This is the front end of the slim shaft that turns a robot's spray gun. Distances run back from the point where the shaft's axis crosses the wrist's first axis.

A bevel gear sits on it: front face at 15.5, back at 26, bore 15. The gear has twelve internal serrations as far as 22.5 and a plain bore behind them. A 1 mm shim follows, then a 15 × 28 × 7 ball bearing from 27 to 34. From 34 to 90 the part turns inside a 25 mm bore. At 104 it joins a steel tube, 30 × 2, permanently.

The gear must come off for shimming, from the front. Torque peaks at 25 N m; a brake stop gives about 50, and its first swing near 80. The seat must run true with the whole shaft. 200 a year.

From the front to the weld the diameters only grow, so gear, shim and bearing all go on from the front: 15 for their seats, 19 as the bearing's shoulder, 22 in the 25 bore, 30 at the tube. A 25.8 spigot, 20 long, centres the tube, and a chamfer takes the weld.

25CrMo4, quenched and tempered, is chosen for the strength of the grooved end. It welds less readily than S355, so it is preheated to about 200 °C for the weld and cooled slowly. The part is turned from bright bar that is bought in the tempered state; the seat is ground after welding, so that it runs true with the shaft. Twelve milled grooves drive the gear, and an M6 end screw clamps it. The shaft stops 0.5 short of the gear's face, so the washer bears on the gear.

The grooves leave a 12.2 core round the M6 thread. Taking that core alone, shear is 74 MPa at 25 N m and 149 at 50. At 80 it is 238. S355 yields in shear at about 200, a sixth too little, so a grooved end of that steel would yield in a hard brake stop. The tempered 25CrMo4 has 600 MPa yield, so about 346 in shear, 1.45 times the 238. Hard brake stops still need a test and an inspection.

CAD program (FreeCAD, mm):

```python
"""Inner shaft front end, of 25CrMo4, quenched and tempered."""

import math
import FreeCAD as App
import Part
from FreeCAD import Vector

PITCH = {6: 1}
LEAD_IN = 0.5
SPLINE_DEPTH = 1.4
SPLINE_ROOT_R = 1.1
SPLINE_FLANK = 30


def polar(r, angle):
    return r * math.cos(math.radians(angle)), r * math.sin(math.radians(angle))


WELD_PLAY, WELD_SPIGOT, WELD_CHAMFER = 0.2, 20, 1.5
TUBE_D, TUBE_WALL, FRONT_WELD = 30, 2, 104
SPLINE_D, SPLINE_COUNT, SPLINE_START, SPLINE_END = 15, 12, 16, 23
INNER_BODY = 22
TAP_D, TAP_DEPTH = 6, 14  # end screw

SPIGOT_D = TUBE_D - 2 * TUBE_WALL - WELD_PLAY
SPIGOT_END = FRONT_WELD + WELD_SPIGOT

# corners (d, z)
INNER_FRONT = [
    (0, SPLINE_START),
    (SPLINE_D - 2 * LEAD_IN, SPLINE_START),
    (SPLINE_D, SPLINE_START + LEAD_IN),
    (SPLINE_D, 34),
    (19 - 2 * LEAD_IN, 34),
    (19, 34 + LEAD_IN),
    (19, 36),
    (INNER_BODY - 2 * LEAD_IN, 36),
    (INNER_BODY, 36 + LEAD_IN),
    (INNER_BODY, 95),
    # the collar, its weld chamfer, and the spigot in the tube
    (TUBE_D - 2 * LEAD_IN, 95),
    (TUBE_D, 95 + LEAD_IN),
    (TUBE_D, FRONT_WELD - WELD_CHAMFER),
    (TUBE_D - 2 * WELD_CHAMFER, FRONT_WELD),
    (SPIGOT_D, FRONT_WELD),
    (SPIGOT_D, SPIGOT_END - LEAD_IN),
    (SPIGOT_D - 2 * LEAD_IN, SPIGOT_END),
    (0, SPIGOT_END),
]


def spun(corners):
    """The solid of revolution with corners (d, z) about the Z axis."""
    points = [Vector(d / 2, 0, z) for d, z in corners]
    face = Part.Face(Part.makePolygon(points + points[:1]))
    return face.revolve(Vector(0, 0, 0), Vector(0, 0, 1), 360)


def tapped_hole(d, depth, z):
    """A tapped hole up from z, with its lead-in; its pilot runs on beyond it."""
    pilot, end = d - PITCH[d], depth + 2 * PITCH[d]
    return spun([(0, z), (d + 0.6, z), (d, z + 0.3), (d, z + depth), (pilot, z + depth),
                 (pilot, z + end), (0, z + end + 0.18 * pilot)])


def spline_groove():
    """A round root between two straight flanks, which run out beyond the shaft."""
    centre = SPLINE_D / 2 - SPLINE_DEPTH + SPLINE_ROOT_R
    x, y = polar(SPLINE_ROOT_R, 90 + SPLINE_FLANK)
    dx, dy = polar(2, SPLINE_FLANK)
    upper = Vector(centre + x, y, SPLINE_START)
    root = Vector(centre - SPLINE_ROOT_R, 0, SPLINE_START)
    lower = Vector(centre + x, -y, SPLINE_START)
    upper_out = upper + Vector(dx, dy, 0)
    lower_out = lower + Vector(dx, -dy, 0)
    wire = Part.Wire([
        Part.Arc(upper, root, lower).toShape(),
        Part.LineSegment(lower, lower_out).toShape(),
        Part.LineSegment(lower_out, upper_out).toShape(),
        Part.LineSegment(upper_out, upper).toShape(),
    ])
    return Part.Face(wire).extrude(Vector(0, 0, SPLINE_END - SPLINE_START))


shaft = spun(INNER_FRONT)

groove = spline_groove()
for k in range(SPLINE_COUNT):
    shaft = shaft.cut(groove.rotated(Vector(0, 0, 0), Vector(0, 0, 1), k * 360 / SPLINE_COUNT))

result = shaft.cut(tapped_hole(TAP_D, TAP_DEPTH, SPLINE_START))
Part.show(result)
```
